Upright plate that holds a syringe barrel against its plunger's thrust. Heights from the table, sideways from the centreline.
- Base: 15 mm high, behind the plate; M5 screws at ±20, height 7.
- Barrels of 6 to 14 mm drop in from above; axes between heights 54 and 66. Their flanges push on the rear face: 65 N, 160 at a stall.
- Lead screw, 8 mm, at height 41.5, turns in an 8 x 12 x 3.5 bearing fitted from behind.
- 6 mm guide rods at ±20, height 38, located closely.
- M3 posts in front at ±20, heights 31 and 45.
- M4 clearance hole on the centreline at height 23, in line with the lower screw of the lead screw's rear bearing.
- Two clamp anchors, 10.5 wide and 7.3 to 8.7 high, enter 8 mm from the front at ±22, undersides at height 51; each lifts with 80 N.
- Drive to stay visible. 300 yearly.

A stalled 14 mm syringe pushes at height 65.2. At the base screws, where 49 mm of width is left, that bends the plate with 160 x 58.2 / 737 = 12.6 MPa, so 9.5 mm clear acrylic will do, and it keeps the drive in view.

The laser cuts one notch for all barrels. Its flanks lean 20 degrees and its root has a 3.5 mm radius, which seats a 6 mm barrel at height 54.5. The two windows for the anchors are 11 x 8.8 mm, with round reliefs in the corners, where acrylic would start to crack.

The bearing's seat is bored from the rear face, 6.1 mm deep, with a groove for a snap ring. The 10.8 mm hole beyond it leaves a shoulder for the outer ring and clears the screw. Depths are taken from that face, since sheet thickness varies. The rods' bores are 6.03 mm, with a lead-in at the rear, where the plate slides over them.

The model, in CadQuery:

```python
"""Front plate. It lies with its front face on z = 0 and its rear face up; y is the height above the table, x is sideways from the centreline."""

import math
import cadquery as cq

WIDTH = 60
THICK, THIN = 9.5, 8  # cast acrylic sheet; the blanks are annealed at 80 C after the laser, which has no step here
PLATE_TOP = 68
SMALL_R = 2
AXIS_Z = 41.5
LEAD_IN = 0.4
M3_CLEAR = 3.4
M4_CLEAR = 4.5
M5_CLEAR = 5.5
SLOT_PITCH = 20
PORT_Z = 7
ROD_X = 20
ROD_Z = 38
ROD_SEAT = 6.03
NOSE_OFFSET = 7
NOTCH_R, NOTCH_Z, NOTCH_ANGLE, NOTCH_LIP_R = 3.5, 55, 20, 1
NOTCH_APEX = NOTCH_Z - NOTCH_R / math.sin(math.radians(NOTCH_ANGLE))
STUD_X = 22
BLOCK_Z, TENON_W = 51, 10.5
TENON_PLAY, SHEET_PLAY = 0.5, 0.8
RELIEF_R, RELIEF_INSET = 1.5, 1  # round reliefs keep the windows' corners from cracking
KFL_HOLES = 37
FRONT_BEARING_D, FRONT_BEARING_W = 12, 3.5
SCREW_CLEAR = 10.8
GROOVE_D = 12.4
GROOVE_W = 1.1
GROOVE_LIP = 1.5
SEAT_DEPTH = GROOVE_LIP + GROOVE_W + FRONT_BEARING_W
SIDES = (-1, 1)
AXIS_AT = (0, AXIS_Z)
ROD_AT = [(s * ROD_X, ROD_Z) for s in SIDES]
PORT_AT = [(s * SLOT_PITCH, PORT_Z) for s in SIDES]
NOSE_AT = [(x, z + s * NOSE_OFFSET) for s in SIDES for x, z in ROD_AT]
KFL_AT = [(0, AXIS_Z + s * KFL_HOLES / 2) for s in SIDES]
WINDOW_W, WINDOW_H = TENON_W + TENON_PLAY, THIN + SHEET_PLAY
WINDOW_AT = [(s * STUD_X, BLOCK_Z + WINDOW_H / 2) for s in SIDES]

# A plate with the barrel's notch and the two windows for the stud blocks.
half = (PLATE_TOP - NOTCH_APEX) * math.tan(math.radians(NOTCH_ANGLE))
notch = (
    cq.Workplane("XY")
    .polyline([(0, NOTCH_APEX), (half, PLATE_TOP), (-half, PLATE_TOP)])
    .close()
    .extrude(THICK)
)
window = (
    cq.Workplane("XY")
    .rect(WINDOW_W, WINDOW_H)
    .extrude(THICK)
    .rarray(WINDOW_W - 2 * RELIEF_INSET, WINDOW_H - 2 * RELIEF_INSET, 2, 2)
    .circle(RELIEF_R)
    .extrude(THICK)
)
lips = cq.selectors.BoxSelector((-half - 1, PLATE_TOP - 1, 0), (half + 1, PLATE_TOP + 1, THICK))

plate = (
    cq.Workplane("XY")
    .moveTo(0, PLATE_TOP / 2)
    .rect(WIDTH, PLATE_TOP)
    .extrude(THICK)
    .edges("|Z")
    .fillet(SMALL_R)
    .cut(notch)
)
plate = (
    plate.edges("|Z")
    .edges(cq.selectors.NearestToPointSelector((0, NOTCH_APEX, THICK / 2)))
    .fillet(NOTCH_R)
)
plate = plate.edges("|Z").edges(lips).fillet(NOTCH_LIP_R)
for x, y in WINDOW_AT:
    plate = plate.cut(window.translate((x, y, 0)))

plate = (
    plate.faces(">Z")
    .workplane(origin=(0, 0, 0))
    .pushPoints([AXIS_AT])
    .cboreHole(SCREW_CLEAR, FRONT_BEARING_D, SEAT_DEPTH)  # MR128
    .pushPoints(ROD_AT)
    .hole(ROD_SEAT)
    .faces(">Z")
    .edges("%CIRCLE")
    .filter(lambda e: e.IsClosed())
    .chamfer(LEAD_IN)
    .pushPoints(NOSE_AT)
    .hole(M3_CLEAR)
    .pushPoints(KFL_AT[:1])
    .hole(M4_CLEAR)
    .pushPoints(PORT_AT)
    .hole(M5_CLEAR)
)

# SB 12 snap ring
groove = (
    cq.Workplane("XY", origin=(0, AXIS_Z, THICK - GROOVE_LIP))
    .circle(GROOVE_D / 2)
    .extrude(-GROOVE_W)
)

result = plate.cut(groove)
```
